Acid fumes would attack the steel screws on top of a valve, so each head gets a cover, 8,000 a year in all. The head is that of an M3 socket screw, 5.5 mm in diameter, 3 high and knurled; measured from the screw's axis, the housing's walls stand 4.1 away on two sides, and the other two are open. The cover goes on by hand as one of the last steps, must stay on under shaking, and has to come off again at service without harm to the screw.

With 8,000 a year, a small mould for polypropylene is the cheap way, and the material shrugs off the fumes.

The cap is 7.1 in diameter, which leaves about 0.55 to the housing's walls. The side wall is then 0.7, about the least that fills reliably. The bore is 3 deep, the height of the head, under a 1.2 roof that closes over the socket where liquid would collect.

Three small ribs in the bore reach 0.15 inside the head's radius. They crush against the knurl and hold the cap, and they give enough for it to be pulled off. The bore itself is 5.7, because ISO 4762 lets a knurled M3 head reach 5.68. A bore of 5.45, close round a 5.5 head, would then be 0.23 too small: the wall would have to stretch by 4%, and the cap would go on and come off hard. At 5.7 only the ribs touch even the largest head, and the smallest, 5.32, still presses 0.06 into each of them. The outside has half a degree of draft and a 0.8 radius round the top.

The model, in CadQuery:

```python
"""Screw cap."""

import cadquery as cq

BORE_D = 5.7  # clears the largest knurled head, 5.68, so that only the ribs grip
DRAFT = 1
HEAD_D = 5.5
HEAD_H = 3
CAP_D, CAP_ROOF = 7.1, 1.2
RIBS, RIB_R, RIB_H = 3, 0.3, 0.15  # crush ribs in the bore

ribs = (
    cq.Workplane("XY")
    .polarArray(HEAD_D / 2 - RIB_H + RIB_R, 0, 360, RIBS)
    .circle(RIB_R)
    .extrude(HEAD_H)
)
pocket = (
    cq.Workplane("XY")
    .circle(BORE_D / 2)
    .extrude(HEAD_H)
    .cut(ribs)
)

cap = (
    cq.Workplane("XY")
    .circle(CAP_D / 2)
    .extrude(HEAD_H + CAP_ROOF, taper=DRAFT / 2)
    .faces(">Z")
    .edges()
    .fillet(0.8)
    .cut(pocket)
)

result = cap
```
